The nose of a robotic mower must give way when it touches something and report it. Coordinates start on the ground under the front axle, x forward. Three 7 mm posts hang from the body at (142, ±113) and (178, 0), each with a 3.6 mm gap between its shoulder at height 107.3 and a 15 mm washer. The piece slides back 12 mm onto the body's front wall, x 117, flat to y ±86, with 90 N, or swings about one outer post. Two 9 mm springs start at that wall, y ±20, height 111.7, and need seats at x 150. Two bar magnets, 10 × 30 × 5 mm, sit at (135, ±76), height 107, on 2.9 mm screws 16 mm apart. The tyres, 113 mm in radius, stand behind at y 202 to 248. The shell above ends at height 108 and has a notch in that edge, half width 72 there and 62 at height 122. Frost and sun are usual; 30,000 a year.

Knocks in frost call for a tough plastic, so the bumper is moulded in polypropylene with 3 mm walls: an impact copolymer, since the plain homopolymer turns brittle near 0 °C, with carbon black and a light stabiliser against the sun. It is an open trough, hollow from below, that wraps round to y ±256.

Its flat top runs in the posts' 3.6 mm gaps. The slots are 20 mm long, for 12 mm of travel and 1 mm to spare. The outer ones are 7.8 mm wide and guide it; the middle one is 11.4 mm wide, because the bumper moves sideways there when it swings.

A tongue behind the top ends 12 mm from the body's wall and meets it before the slots run out, so 90 N from ahead doesn't bend the posts. Troughs on top hold the springs, and bosses below take the magnets' screws.

A corner that is struck hard moves back about 21 mm, until the near slot runs out, so the ends stop at x 139 and stay some 6 mm off the tyres. The hump in the shell's notch has 4.5 mm of play on each side.

The model, in CadQuery:

```python
"""Bumper."""

import math
import cadquery as cq

SIDES = (-1, 1)
WALL = 3
DRAFT, PIN_DRAFT = 1, 0.6  # degrees
SMALL_PILOT = 2.35
SMALL_BOSS = 6.2
BUMPER_COIL = (9, 0.9)
NOSE_NOTCH, HUMP_PLAY = (68, 122), 4.5  # half width, top; the bumper's hump swings so far to each side in it
BUMPER_EDGE = [(226.5, 0), (222, 70), (207, 135), (188, 190), (170, 230), (154, 249), (130, 256.5)]
BUMPER_FOOT, BUMPER_CORNER_FOOT, BUMPER_SHOULDER, BUMPER_TOP, BUMPER_END = 76, 64, 101, 107, 139
BUMPER_TRAVEL, BUMPER_WALL_Y = 12, 190
BUMPER_PIVOT, BUMPER_REST, BUMPER_POST_D = (142, 113), (178, 0), 7  # struck on one side, it swings about the far post; the middle post only carries it
BUMPER_POSTS = [(BUMPER_PIVOT[0], s * BUMPER_PIVOT[1]) for s in SIDES] + [BUMPER_REST]
BUMPER_SLOTS = (7.8, 7.8, 11.4)
BUMPER_SPRING_Y = 20
BUMPER_SPRING_END = 150
BUMPER_MAGNET = (135, 76)
BAR_HOLES = 16
TONGUE_HALF = 128
TUB_EDGE = [(118, 92), (52, 158), (-50, 158), (-64, 146), (-335, 146), (-385, 118), (-443, 58)]
TUB_PARTING = 143


def lean(height, degrees=DRAFT):
    return abs(height) * math.tan(math.radians(degrees))


def across(half):
    """A whole outline from its half on +U."""
    return [*half, *((-u, v) for u, v in reversed(half) if u)]


def box(x0, x1, y0, y1):
    return [(x0, y0), (x1, y0), (x1, y1), (x0, y1)]


def outline(points, z):
    return cq.Wire.makePolygon([cq.Vector(x, y, z) for x, y in points], close=True)


def skin(wires):
    return cq.Workplane(obj=cq.Solid.makeLoft(list(wires), True))


def post(x, y, z0, z1, d, draft):
    """A round post of diameter d at z0 that widens toward z1 by the draft."""
    end = d / 2 + math.copysign(lean(z1 - z0, draft), draft)
    way = cq.Vector(0, 0, math.copysign(1, z1 - z0))
    return cq.Workplane(obj=cq.Solid.makeCone(d / 2, end, abs(z1 - z0), cq.Vector(x, y, z0), way))


def cored(x, y, mouth, end, d):
    """The hole that a core pin leaves: it narrows from its mouth."""
    return post(x, y, mouth, end, d, -PIN_DRAFT)


def spans(points):
    out = [0.0]
    for a, b in zip(points, points[1:]):
        out.append(out[-1] + math.dist(a, b))
    return out


def moved_in(points, inset):
    """The points of a smooth curve, which runs clockwise, moved inward."""
    out = []
    for k, p in enumerate(points):
        a, c = points[max(k - 1, 0)], points[min(k + 1, len(points) - 1)]
        steps = [cq.Vector(p[0] - a[0], p[1] - a[1], 0), cq.Vector(c[0] - p[0], c[1] - p[1], 0)]
        way = sum((v.normalized() for v in steps if v.Length > 0), cq.Vector()).normalized()
        out.append((p[0] + way.y * inset, p[1] - way.x * inset))
    return out


def bow(half, inset, z):
    """A smooth U through a half outline that starts on the centre line, closed by a straight line."""
    whole = [*reversed(half), *((x, -y) for x, y in half[1:])]
    points = [cq.Vector(x, y, z) for x, y in moved_in(whole, inset)]
    return cq.Wire.assembleEdges([cq.Edge.makeSpline(points, parameters=spans(whole)), cq.Edge.makeLine(points[-1], points[0])])


def side_view(points, y0, y1):
    """A profile of (x, z) points drawn out along Y."""
    return cq.Workplane("XZ", origin=(0, y0, 0)).polyline(points).close().extrude(y0 - y1)


def end_view(points, x0, x1):
    """A profile of (y, z) points drawn out along X."""
    return cq.Workplane("YZ", origin=(x0, 0, 0)).polyline(points).close().extrude(x1 - x0)


def bumper_form(inset):
    levels = ((inset - lean(BUMPER_SHOULDER - 52), 52), (inset, BUMPER_SHOULDER - inset * 0.5), (inset * 0.5 + 6, BUMPER_TOP - inset))
    y, z = NOSE_NOTCH
    hump = skin(bow(BUMPER_EDGE, g, h) for g, h in ((inset + 1, BUMPER_SHOULDER - 5), (inset + 6, z - 1 - inset)))
    hump = hump.intersect(skin(
        outline(box(back + inset, 240, inset * 1.2 - half, half - inset * 1.2), h)
        for back, half, h in ((203, y + 14 - HUMP_PLAY, z - 28), (207, y - 6 - HUMP_PLAY, z))
    ))
    return skin(bow(BUMPER_EDGE, *level) for level in levels).union(hump)


def bumper_foot():
    """All that lies under the bumper's lower edge, which drops at each corner."""
    return end_view(across([(300, 30), (300, BUMPER_CORNER_FOOT), (236, BUMPER_CORNER_FOOT), (220, BUMPER_FOOT)]), 60, 300)


def bumper_back(inset=0):
    return side_view([(BUMPER_END - 1 + inset, 50), (BUMPER_END + 1 + inset, 115), (100, 115), (100, 50)], -300, 300)


def bumper_room(inset):
    """The hollow under the bumper; a wall closes it behind each corner."""
    inner = BUMPER_WALL_Y + WALL - inset
    room = bumper_form(inset)
    for s in SIDES:
        corner = end_view([(s * y, z) for y, z in ((inner + 6, 45), (inner, 120), (310, 120), (310, 45))], 90, 160)
        room = room.cut(bumper_back(inset).intersect(corner))
    return room


def bumper_magnets():
    return [(BUMPER_MAGNET[0], s * BUMPER_MAGNET[1]) for s in SIDES]


def magnet_screws():
    return [(x, y + s * BAR_HOLES / 2) for x, y in bumper_magnets() for s in SIDES]


under, trough = BUMPER_TOP - WALL, BUMPER_COIL[0] / 2 + 0.4
tongue = TUB_EDGE[0][0] - lean(TUB_PARTING - under) + BUMPER_TRAVEL  # it bottoms on the tub's wall, which takes a knock off the posts

bumper = bumper_form(0).cut(bumper_room(WALL)).cut(bumper_foot()).cut(bumper_back())
bumper = bumper.union(
    cq.Workplane("XY", origin=(0, 0, under))
    .polyline(box(tongue, BUMPER_END + 4, -TONGUE_HALF, TONGUE_HALF)).close()
    .extrude(WALL, taper=DRAFT)
)

for s in SIDES:  # a trough for each spring
    y = s * BUMPER_SPRING_Y
    bumper = bumper.union(
        cq.Workplane("XY", origin=(0, 0, BUMPER_TOP))
        .polyline(box(tongue + 2, BUMPER_SPRING_END + 2.2, y - trough - 2.2, y + trough + 2.2)).close()
        .extrude(BUMPER_COIL[0] + 0.5, taper=DRAFT)
    )
    depth = BUMPER_COIL[0] + 1
    bumper = bumper.cut(skin(
        outline(box(tongue - g, BUMPER_SPRING_END + g, y - trough - g, y + trough + g), z)
        for g, z in ((0, BUMPER_TOP), (lean(depth), BUMPER_TOP + depth))
    ))

for x, y in magnet_screws():
    bumper = bumper.union(post(x, y, under - 6, under, SMALL_BOSS, DRAFT))
for x, y in magnet_screws():
    bumper = bumper.cut(cored(x, y, BUMPER_TOP, under - 6, SMALL_PILOT))

run = BUMPER_TRAVEL + 1
for (x, y), wide in zip(BUMPER_POSTS, BUMPER_SLOTS):
    bumper = bumper.cut(cq.Workplane("XY", origin=(x + run / 2, y, 100)).slot2D(BUMPER_POST_D + run, wide).extrude(12))

result = bumper
```
